For cleaning, a hydraulic oil tank has a round opening of 200 mm in its top, which needs a lid. A welded ring round the opening has eight M6 threads on a 232 mm circle and carries a flat rubber gasket, 260 mm outside and 2 mm thick. The tank breathes, so there is no pressure, but hot oil splashes against the lid while the robot drives. It is opened perhaps once a year. Production is 40 robots a year, with one lid on each.

With no pressure to hold, the lid's real job is to press the gasket evenly between screws that are 91 mm apart along their circle. A thin sheet would bow up between them and weep. A flat disc of 6 mm mild steel stays stiff without a folded or pressed rim, and it needs only laser cutting and paint.

Its diameter of 260 mm matches the gasket, so no rubber is left uncovered. The eight holes are 6.6 mm for M6 and evenly spaced, so the lid fits in any of eight positions. It has no handle: once the screws are out, it lifts off by its edge.

The model, in CadQuery:

```python
"""Tank cover."""

import cadquery as cq

CLEAN_OUT = (260, 200, 10)
CLEAN_OUT_PCD = 232
FLANGE_T = 6  # thickness of the lid
CLEARANCE = {4: 4.5, 5: 5.5, 6: 6.6, 8: 9, 10: 11, 12: 13.5, 16: 17.5, 20: 22}

hole = CLEARANCE[6]
t = FLANGE_T

result = (
    cq.Workplane("XY")
    .circle(CLEAN_OUT[0] / 2)
    .polarArray(CLEAN_OUT_PCD / 2, 0, 360, 8)
    .circle(hole / 2)
    .extrude(t)
)
```
